The suction fan of a robot vacuum sits in a rubber mount under a fixed air duct. We need a seal between the two that keeps the suction in but doesn't carry the fan's hum into the duct.

From the fan's flat top, which is 54 mm across, an inlet collar of 27 mm diameter rises 2.6 mm. The duct's flat underside lies 3 mm above the fan's top. It has a 28 mm hole on the same axis, and the flat round that hole reaches to at least 35 mm diameter.

The pressure difference is up to 4,000 Pa. The fan turns at 30,000 rpm and moves slightly in its mount. The air is filtered, and the duct is lowered onto the fan from above. One per robot, 50,000 robots a year.

Only 0.4 mm separates the fan's collar from the duct, so nothing hard may bridge the gap. A soft foam ring does the sealing and lets the fan move.

The ring is 4 mm thick and is squeezed to the 3 mm gap, by a quarter. That takes up tolerance and the fan's small movements while it still presses lightly. Its 27 mm hole fits round the collar, which centres it and keeps it from being drawn into the inlet. At 36 mm outside it covers the duct's flat where that is narrowest, a sealing width of (35 − 28)/2 = 3.5 mm.

It is cut from sheet on a steel-rule die and glued to the fan's top, so it stays in place while the duct comes down.

CAD program (CadQuery, mm):

```python
"""Fan seal."""

import cadquery as cq

seal = cq.Workplane("XY").circle(36 / 2).circle(27 / 2).extrude(4)

result = seal
```
